The rear column of a machine cabinet, 1,650 mm high, is open on top and needs closing against dust and dropped things. Its frame is 670 mm wide and 150 mm deep outside, made of 30 mm slotted bars whose slots run along their middles. The side and rear panels end level with the frame's top. The worst load is a hand leaning on the middle with 100 N. The part is seen and touched, stands indoors, and must come off for service. Sixty a year.

Bars already support all four edges, so a flat sheet is enough and needs no folds. It is 670 × 150 mm, flush with the frame, with 2 mm corner radii.

The free span from front bar to rear bar is 90 mm. A hand's 100 N on a 90 mm wide strip gives 100 × 90/4 = 2,250 N mm, and in 1.2 mm sheet about 104 MPa. DC01 steel takes that without a permanent dent.

Four 5.5 mm holes, at ±250 mm and 15 mm from the front and rear edges, lie over the bars' slots, so M5 screws can reach nuts there. The blank is cut by laser. Its edges are broken on both faces before powder coating, since hands meet them, and the piece can then go on either way up.

The part in FreeCAD (millimetres):

```python
"""Roof. Its underside lies on z = 0; y counts from the cabinet's front, which stands 600 mm before the column's."""

import FreeCAD as App
import Part
from FreeCAD import Vector

WIDTH = 670
DEPTH = 750
BAR = 30  # slotted profile, slot 8
UPRIGHT_Y = 600
SHEET = 1.2
ROOF_SCREWS = [(x, y) for x in (-250, 250) for y in (UPRIGHT_Y + BAR / 2, DEPTH - BAR / 2)]
CLEAR = {3: 3.4, 4: 4.5, 5: 5.5, 6: 6.6, 8: 9}

roof = Part.makeBox(WIDTH, DEPTH - UPRIGHT_Y, SHEET, Vector(-WIDTH / 2, UPRIGHT_Y, 0))
corners = [e for e in roof.Edges if e.BoundBox.ZLength > SHEET / 2]
roof = roof.makeFillet(2, corners)
holes = [Part.makeCylinder(CLEAR[5] / 2, SHEET, Vector(x, y, 0)) for x, y in ROOF_SCREWS]
roof = roof.cut(holes)

result = roof
Part.show(result)
```
